A hand-tilted camera head hangs under the nose of a toy drone, and this part carries it. Measure everything from the tilt axis: x across, y rearward, z up.

- The chassis offers a flat underside at z +11.7, with pilot holes for 1.7 x 6 mm screws at (±7, +2.5).
- The head is 17.4 mm wide and 13.1 mm high, and reaches 8.2 mm ahead of the axis. Round bosses run out to x ±12.6, then 3 mm trunnions to x ±15.4.
- An O-ring, 3 x 1 mm, sits on each trunnion against the boss. Squeezed by about a fifth, it holds the angle.
- The head turns from level to straight down. Stop it at level; the belly stops the other end.
- Apart from that stop, the belly begins at y +11.

The head must go in without tools. Dry use; 300,000 a year.

Two cheeks under a plate do the job in one ABS moulding. At the axis the cheeks' inner faces stand at ±13.4 mm, which leaves 0.8 mm for each 1 mm O-ring: the fifth of squeeze that was asked for. They are 2.2 mm thick there and thicken toward the plate by the draft.

Each trunnion turns in a 3.1 mm eye. The eye opens forward through a 2.8 mm mouth, so the 3 mm trunnion snaps in from the nose and can't drop out downward. The mouth flares to guide it. Eye and mouth run right through the cheek, so one plain slide from each side forms them.

The plate is 1.2 mm thick with two 1.9 mm screw holes, and ends 9 mm behind the axis, 2 mm short of the belly. A cross rib at its front edge comes down to 6.5 mm above the axis, where the head's flat top meets it at level.

CAD program (CadQuery, mm):

```python
"""Camera cradle, drawn in the drone's coordinates: the tilt axis runs along x at y -56.5, z 19."""

import math
import cadquery as cq

WALL = 1.0
DRAFT = 0.7
SLOPE = math.tan(math.radians(DRAFT))
PLAY = 0.1  # on the diameter, between a trunnion and its eye
LARGE = dict(d=1.7, pilot=1.35, clear=1.9, recess=3.5, boss=3.4)
DECK_Z = 31.7
UNDER_Z = DECK_Z - WALL
TILT_Y = -56.5
TILT_Z = 19
HEAD_W = 17.4
HEAD_H = 13.1
CHEEK_X, CHEEK_T, CHEEK_R = 13.4, 2.2, 3.6
TRUNNION_D = 3
TRUNNION_MOUTH = 2.8
CRADLE_Y, CRADLE_T, CRADLE_SCREWS = (-62.8, -47.5), 1.2, [(7, -54), (-7, -54)]


def rib(length, y, z0, z1, thick=WALL):
    """A drafted wall along x that has its thickness at z1, its free edge."""
    spread = 2 * (z0 - z1) * SLOPE
    root = cq.Plane(origin=(0, y, z0), xDir=(1, 0, 0), normal=(0, 0, -1))
    return cq.Workplane(root).rect(length + spread, thick + spread).extrude(z0 - z1, taper=DRAFT)


def cheek_eye(at, depth):
    """The eye in which a trunnion turns, and the narrower mouth that it snaps through; both go right through the cheek"""
    mouth = TRUNNION_MOUTH / 2
    return (
        cq.Workplane("YZ", origin=(at, TILT_Y, TILT_Z))
        .circle((TRUNNION_D + PLAY) / 2)
        .extrude(depth)
        .polyline([(0, mouth), (-1.5, mouth), (-6, 2), (-6, -2), (-1.5, -mouth), (0, -mouth)])
        .close()
        .extrude(depth)
    )


def make_camera_cradle():
    under, outer = UNDER_Z - CRADLE_T, CHEEK_X + CHEEK_T
    lean = (under - TILT_Z) * SLOPE
    middle = TILT_Y + 1
    heel = (CHEEK_R * math.cos(math.radians(20)), -CHEEK_R * math.sin(math.radians(20)))

    foot = TILT_Z - CHEEK_R - 1
    foot_lean = (TILT_Z - foot) * SLOPE
    drafted = (
        cq.Workplane("XZ", origin=(0, TILT_Y, 0))
        .polyline([
            (CHEEK_X - lean, under),
            (outer + lean, under),
            (outer - foot_lean, foot),
            (CHEEK_X + foot_lean, foot),
        ])
        .close()
        .extrude(15, both=True)
    )
    cheek = (
        cq.Workplane("YZ", origin=(CHEEK_X - 1, 0, 0))
        .moveTo(middle - CHEEK_R, TILT_Z)
        .threePointArc((middle, TILT_Z - CHEEK_R), (middle + heel[0], TILT_Z + heel[1]))
        .lineTo(CRADLE_Y[1] - 0.5, under)
        .lineTo(middle - CHEEK_R - 0.2, under)
        .close()
        .extrude(CHEEK_T + 2)
        .intersect(drafted)
        .cut(cheek_eye(CHEEK_X - 1, CHEEK_T + 2))
    )

    plate = (
        cq.Workplane("XY", origin=(0, sum(CRADLE_Y) / 2, under))
        .box(2 * outer + 0.8, CRADLE_Y[1] - CRADLE_Y[0], CRADLE_T, centered=(True, True, False))
        .edges("|Z")
        .fillet(0.4)
        .faces(">Z")
        .workplane(origin=(0, 0, UNDER_Z))
        .pushPoints(CRADLE_SCREWS)
        .hole(LARGE["clear"])
    )
    return (
        plate
        .union(cheek)
        .union(cheek.mirror("YZ"))
        .union(rib(HEAD_W, CRADLE_Y[0] + 0.7, under, TILT_Z + HEAD_H / 2 - 0.05))  # stops the head level
    )


result = make_camera_cradle()
```
